- Spreads 48 V power and data on one side of an underwater vehicle, in oil kept 0.4 bar above the sea.
- Datum: centre of the underside; x across, y astern.
- Mounting: M6 screws from below at (±62, ±45).
- Connectors: four M12 toward the bow; two M12 and one M20 astern. Plugs are Ø17.4 and Ø29.
- Contents, on the floor: a terminal block and a brake resistor unit, each 92 × 36 mm and up to 26 high, with M3 holes 84 apart; and a leak probe with one M4 screw. The resistor gives off 620 W in short bursts.
- A flat lid with a gasket closes the top.
- It needs its own anode, M6.
- Room: 160 × 200 × 90 mm.
- 12 a year.

Oil balances the sea, so the walls hold only 0.4 bar. Threads set their thickness, not depth. At 16 mm, the M5 lid screws and M6 mounting screws sit in the middle of the wall with 5 mm or more on each side; only the four lid screws in the corners have less, 4.7 mm to the rounded outside.

I mill it from a 6061 block, 140 × 180 × 70 mm. One piece has no seams to leak, and twelve a year don't pay for a pattern. Aluminium also carries the resistor's heat through the 10 mm floor to the sea.

The room inside is 108 × 148 mm, enough for both units one behind the other and the probe. Their screw holes are 7.5 mm deep and stay blind.

All ports have their centres 40 mm up, above the tops of the units. The bow ports are 26 mm apart, which leaves 8.6 mm between plugs. The anode's M6 hole stops 3 mm short of the oil.

CAD program (FreeCAD, mm):

```python
"""Junction box."""

import FreeCAD as App
import Part
from FreeCAD import Vector

BOX = (140, 180, 70)
BOX_WALL = 16
BOX_FLOOR = 10
BOX_PORT_Z = 40
BOX_PORT_RUN_OUT = 3  # the outer ports open into the round corners of the room
CHOPPER_Y = -46
BOX_PROBE = (-25, 50)
ANODE_HOLE = 13
X, Y, Z = Vector(1, 0, 0), Vector(0, 1, 0), Vector(0, 0, 1)


def facing(point, normal=Z):
    """A place at that point whose z points along normal: out of the work, as a screw's head does."""
    return App.Placement(Vector(*point), App.Rotation(Z, normal))


def grid(dx, dy, z, normal=Z, centre=(0, 0)):
    return [facing((centre[0] + i * dx / 2, centre[1] + j * dy / 2, z), normal) for i in (-1, 1) for j in (-1, 1)]


def rounded_block(dx, dy, dz, radius, z=0):
    """A block centred on the z axis, standing on z, with round upright edges."""
    block = Part.makeBox(dx, dy, dz, Vector(-dx / 2, -dy / 2, z))
    upright = [e for e in block.Edges if abs(e.Vertexes[0].Z - e.Vertexes[1].Z) > dz / 2]
    return block.makeFillet(radius, upright)


def holes(places, d, depth):
    drill = Part.makeCylinder(d / 2, depth, Vector(0, 0, -depth))
    return [drill.transformed(place.toMatrix()) for place in places]


def box_feet(z, normal=Z, centre=(0, 0)):
    return grid(BOX[0] - BOX_WALL, BOX[1] / 2, z, normal, centre)


def lid_screws(z):
    x, y = (BOX[0] - BOX_WALL) / 2, (BOX[1] - BOX_WALL) / 2
    return [facing((i * x, j * y, z)) for i in (-1, 0, 1) for j in (-1, 0, 1) if i or j]


def box_ports():
    """Four toward the bow and two astern."""
    return [facing((x, -BOX[1] / 2, BOX_PORT_Z), -Y) for x in (-39, -13, 13, 39)] + [facing((x, BOX[1] / 2, BOX_PORT_Z), Y) for x in (-35, 35)]


def feed_port():
    return facing((0, BOX[1] / 2, BOX_PORT_Z), Y)


def terminal_screws(z, y=0):
    return [facing((side * 42, y, z)) for side in (-1, 1)]


def box_anode():
    return facing((-BOX[0] / 2, 0, BOX[2] / 2), -X)


box = rounded_block(BOX[0], BOX[1], BOX[2], 10)
box = box.cut(rounded_block(BOX[0] - 2 * BOX_WALL, BOX[1] - 2 * BOX_WALL, BOX[2], 12, BOX_FLOOR))
box = box.cut(
    holes(lid_screws(BOX[2]), 5, 15)
    + holes(box_feet(0, -Z), 6, 15)
    + holes(box_ports(), 12, BOX_WALL + BOX_PORT_RUN_OUT)
    + holes([feed_port()], 20, BOX_WALL)
    + holes(terminal_screws(BOX_FLOOR) + terminal_screws(BOX_FLOOR, CHOPPER_Y), 3, 7.5)
    + holes([facing((*BOX_PROBE, BOX_FLOOR))], 4, 7.5)
    + holes([box_anode()], 6, ANODE_HOLE)
)

result = box
Part.show(result)
```
